- Upright at each front corner of a dryer's welded steel frame. It holds up the top rail, and with it a deck of switchgear and the hood.
- Datum: the top of the base rail, on which it stands.
- The top rail's underside is 456 mm up. Both rails are stainless, 20 mm wide, and flush with the post's outer face.
- A 10 mm plastic side panel lies flat on that outer face. Two M5 screws hold it, 62 and 422 mm up, on the post's centreline; they reach 9.5 mm past the face.
- The panel comes off for service.
- Load: a share of the upper machine. As a ceiling, take the whole machine's 80 kg, or 785 N, on one post.
- The space around it may get wet, and nothing may rust.
- Two per machine, 240 a year; left and right should be the same part.

Strength hardly matters here. A 20 mm square tube with a 2 mm wall keeps about 124 mm² beside a screw hole, so even the whole machine's 785 N would give only 6 MPa. The size follows the 20 mm rails, so that the faces are flush and can be welded all round. 304 matches the rails and does not rust.

The tube is sawn square to 456 mm, the distance between the rails.

The panel's screws need more thread than a 2 mm wall offers. Two 7 mm holes take M5 rivet nuts, and 8 mm countersinks let their heads lie flush under the panel.

The holes are in one face only. With nothing else to fasten, the post can be turned a quarter turn one way for the left side and the other way for the right. That avoids a handed pair.

The part in FreeCAD (millimetres):

```python
"""Front post."""

import FreeCAD as App
import Part
from FreeCAD import Vector

RIVET_NUT_D = 7
RIVET_NUT_HEAD = 8
SKIN = 10
FOOT_H = 3
SEAM_Z = 511
FLOOR_TOP = FOOT_H + SKIN
TUBE, TUBE_WALL, SHEET = 20, 2, 2
BASE_TOP = FLOOR_TOP + TUBE
FRAME_TOP = SEAM_Z - SHEET
POST_TOP = FRAME_TOP - TUBE
POST_L = POST_TOP - BASE_TOP
TUBE_R = 2.5
SIDE_SCREW_Z = (95, 455)
AFT = Vector(0, 1, 0)


def rounded_bar(width, radius, length):
    bar = Part.makeBox(width, width, length, Vector(-width / 2, -width / 2, 0))
    corners = [e for e in bar.Edges if e.BoundBox.ZLength > length / 2]
    return bar.makeFillet(radius, corners)


def square_tube(length):
    outer = rounded_bar(TUBE, TUBE_R, length)
    inner = rounded_bar(TUBE - 2 * TUBE_WALL, TUBE_R - TUBE_WALL, length)
    return outer.cut(inner)


def nut_seats(points, way):
    """Countersunk holes for rivet nuts, through one wall."""
    hole_r, head_r = RIVET_NUT_D / 2, RIVET_NUT_HEAD / 2
    seats = []
    for p in points:
        hole = Part.makeCylinder(hole_r, TUBE / 2, p, way)
        # 90 degree countersink: as deep as the radius shrinks
        sink = Part.makeCone(head_r, hole_r, head_r - hole_r, p, way)
        seats.append(hole.fuse(sink))
    return seats


piece = square_tube(POST_L)
for seat in nut_seats([Vector(0, -TUBE / 2, z - BASE_TOP) for z in SIDE_SCREW_Z], AFT):
    piece = piece.cut(seat)

result = piece.removeSplitter()
Part.show(result)
```
